A toughened glass door, 6 kg with its fittings, swings on two pins in an incubator. Your part joins the glass to one pin, so 4,000 are needed each year.

Take the middle of the pin's axis as datum. The pin is upright, 5.0 mm thick and fixed at both ends in holders of 8 mm diameter. These leave 32 mm free between them, centred on the datum, and a 1 mm washer takes part of that. The part must turn freely on the pin.

On the glass lies a rubber cushion, 18 mm wide and 50 mm high. Its face is 2.65 mm in front of the axis and its centre 37 mm to the side. Two M4 screws go through it, 15 mm above and below the centre. The glass begins 12 mm from the axis. An outer door closes 19.85 mm in front of the axis. Its frame and seal come down beside the pin, on the side away from the glass, and begin 9 mm from the axis.

Loads at the pin: 59 N down and 41 N sideways. Moist air, ethanol wipes.

A flat leaf with one curled tongue is enough, because the cushion's face lies tangent to the pin's bore. No offset bend is needed. It is laser cut from 1.5 mm stainless 304 and curled.

The curl is 30 mm long. With the washer it fills 31 of the 32 mm, which leaves 1 mm of end play. Its bore is 5.3 mm, so it turns with 0.3 mm of play.

The leaf is 42 x 56 mm with 3 mm corners and covers the whole cushion, so the clamping is spread over the glass. Its full height ends 8 mm from the axis, 4 mm clear of the pin's holders. Only the 30 mm tongue goes on to the pin.

The sideways pull tries to open the curl: 41 N × 3.4 mm = 139 N mm. Over the tongue's width that is about 12 MPa. The weight acts 37 mm from the screws, and its moment puts 59 × 37 / 30 = 73 N across each. With the direct loads, the worse screw carries about 98 N.

CAD program (CadQuery, mm):

```python
"""Glass hinge wing."""

import cadquery as cq

GLASS_Y = 569
GLASS_T = 5
LIGHT, GLASS_PIN, GLASS_HINGE, GLASS_KNUCKLE = 1.5, 5, 56, 30  # sheet of its fittings; pin, hinge and middle knuckle
PLAY = 0.3
PAD_T = 1
GLASS_AXIS = (334, GLASS_Y + GLASS_T + PAD_T - (GLASS_PIN + PLAY) / 2)
CLAMP_X = 297
GLASS_SCREWS = (-15, 15)


def knuckle(span, bore, t, open_at):
    """Three quarters of a curl about z, open over the quarter toward the two signs given."""
    length = span[1] - span[0]
    curl = cq.Workplane("XY", origin=(0, 0, span[0])).circle(bore / 2 + t).circle(bore / 2).extrude(length)
    quarter = (
        cq.Workplane("XY", origin=(0, 0, span[0]))
        .center(open_at[0] * bore, open_at[1] * bore)
        .rect(2 * bore, 2 * bore)
        .extrude(length)
    )
    return curl.cut(quarter)


bore, x = GLASS_PIN + PLAY, CLAMP_X - GLASS_AXIS[0]
face, middle = (bore / 2, bore / 2 + LIGHT), (-GLASS_KNUCKLE / 2, GLASS_KNUCKLE / 2)

plate = (
    cq.Workplane("XZ", origin=(x + 8, face[0], 0))
    .rect(42, GLASS_HINGE)
    .extrude(-LIGHT)
    .edges("|Y")
    .fillet(3)
)
tongue = cq.Workplane("XY", origin=(x, face[0], 0)).box(-x, LIGHT, GLASS_KNUCKLE, centered=(False, False, True))
screws = (
    cq.Workplane("XZ", origin=(0, face[0], 0))
    .pushPoints([(x, z) for z in GLASS_SCREWS])
    .circle(4.5 / 2)
    .extrude(-LIGHT)
)

wing = plate.union(tongue).union(knuckle(middle, bore, LIGHT, (-1, 1))).cut(screws)

result = wing
```
